Inside a precision actuator, a rod slides 12.8 mm each way from mid travel, and 1.4 mm further to its hard stops. A bush guides its outer end. Its inner end carries a lead screw and needs a second, looser guide: this piece.

- Rod's end: a spigot 8.98 mm across and 4.1 mm long, up to a 12.4 mm shoulder.
- Against the spigot's end face sits the screw's 10 mm collar, which must bear on the rod and on nothing else.
- Housing bore: 13 H7, aluminium, anodised.
- The nut centres the screw. The errors of nut, screw, outer bush's seat and this guide's own seat together put the guide up to 0.04 mm off the bore's axis (root sum of squares). The guide must not force the screw sideways.
- Side load: up to 15 N, mostly from the key that stops the rod from turning. Slow sliding, slightly greased.
- 360 needed a year.

This guide must catch the rod without steering it. An outside diameter of 12.9 mm in the 13 mm bore leaves 0.05 mm all round, just over the 0.04 mm that these errors add up to, the ring's own seat included. The nut then centres the screw, and the ring only limits how far the end can wander.

Phosphor bronze slides well on anodised aluminium with little grease, and the pressure on the 3.2 mm between the chamfers is only 15 / (12.9 × 3.2) = 0.36 MPa. The 9 mm bore fits the spigot with about 0.01 mm all round, enough for a film of adhesive, so no screw or groove is needed in so thin a wall.

The ring is 4 mm long on a 4.1 mm spigot. Pushed against the shoulder, it stops 0.1 mm short of the end face, and the screw's collar seats on the rod alone.

Outside and bore are turned in one chucking to keep them concentric. Chamfers of 0.4 mm outside lead it into the housing.

The part in OpenSCAD (millimetres):

```openscad
// Guide ring. Bonded on the rod's spigot; the screw's collar stands clear of it.

$fn = 96;

EDGE = 0.3;
GUIDE_RING_D = 12.9;
GUIDE_RING_BORE = 9;
GUIDE_RING_L = 4;

// A diameter from z0 to z1 with both ends chamfered; a negative edge for a bore.
function ring(d, z0, z1, edge = EDGE) = [
    [d / 2 - edge, z0],
    [d / 2, z0 + abs(edge)],
    [d / 2, z1 - abs(edge)],
    [d / 2 - edge, z1]
];

// The half section of a turned piece: (r, z) points up the outside, then those up the inside.
module section(outside, inside) {
    polygon(concat(outside, [for (i = [len(inside) - 1 : -1 : 0]) inside[i]]));
}

GUIDE_RING_OUTSIDE = ring(GUIDE_RING_D, 0, GUIDE_RING_L, 0.4);
GUIDE_RING_INSIDE = ring(GUIDE_RING_BORE, 0, GUIDE_RING_L, -EDGE);

rotate_extrude() section(GUIDE_RING_OUTSIDE, GUIDE_RING_INSIDE);
```
